Dust and splashed water must not creep under a robot's belt cover, which fitters remove now and then. Design the seal between the cover's rim and a flat, machined cheek.

With the large pulley's axis as origin, the cheek's face holds an outline that wraps circles (x, y, radius) of (0, 0, 46), (−290, −56, 150), (−350, 64, 30) and (−354, 18, 26), and a hollow of radius 300 about (−200, −308). The cover's rim is 2.5 mm wide and follows this outline 0.14 mm inside it. Solid posts hold the rim 2 mm off the cheek whatever the screws' torque. The cover is thin plastic and bends if pressed hard between its three screws. Two seals go on each robot, 800 a year.

A thin cover with only three screws cannot press a hard seal evenly round a rim this long, so the material has to be soft. Closed-cell foam closes at low force and does not soak up water.

It is cut 3 mm thick and squeezed to 2 mm, a third of its height, which leaves some travel for a wavy rim. The strip is 4 mm wide, measured inward from that outline. The 2.5 mm rim then rests fully on it, with over 1 mm to spare inside.

Laser cutting from sheet needs no tool and gives one closed loop without a joint that could leak. The foam is self-adhesive and stays on the cheek when the cover comes off. It has no screw holes, because the posts stand inside the loop.

The model, in CadQuery:

```python
"""Cover gasket."""

import math
import cadquery as cq

FOAM = 3
CHEEK = [(0, 0, 46), (-290, -56, 150), (-350, 64, 30), (-354, 18, 26), (-200, -308, -300)]
COVER_GASKET_WIDTH = 4


def band(circles, grow=0):
    """The outline of a band that runs anticlockwise round circles (x, y, radius); a negative radius is a hollow."""
    circles = [(cq.Vector(x, y), r + grow) for x, y, r in circles]
    runs = []
    for (a, ra), (b, rb) in zip(circles, circles[1:] + circles[:1]):
        along = b - a
        angle = math.atan2(along.y, along.x) - math.acos((ra - rb) / along.Length)
        normal = cq.Vector(math.cos(angle), math.sin(angle))
        runs.append((a + normal * ra, b + normal * rb))
    outline = cq.Workplane("XY").moveTo(runs[0][0].x, runs[0][0].y)
    for (_, end), (following, _) in zip(runs, runs[1:] + runs[:1]):
        outline = outline.lineTo(end.x, end.y).tangentArcPoint((following.x, following.y), relative=False)
    return outline.close()


def make_cover_gasket():
    opening = band(CHEEK, -COVER_GASKET_WIDTH).extrude(FOAM)
    return band(CHEEK).extrude(FOAM).cut(opening)


result = make_cover_gasket()
```
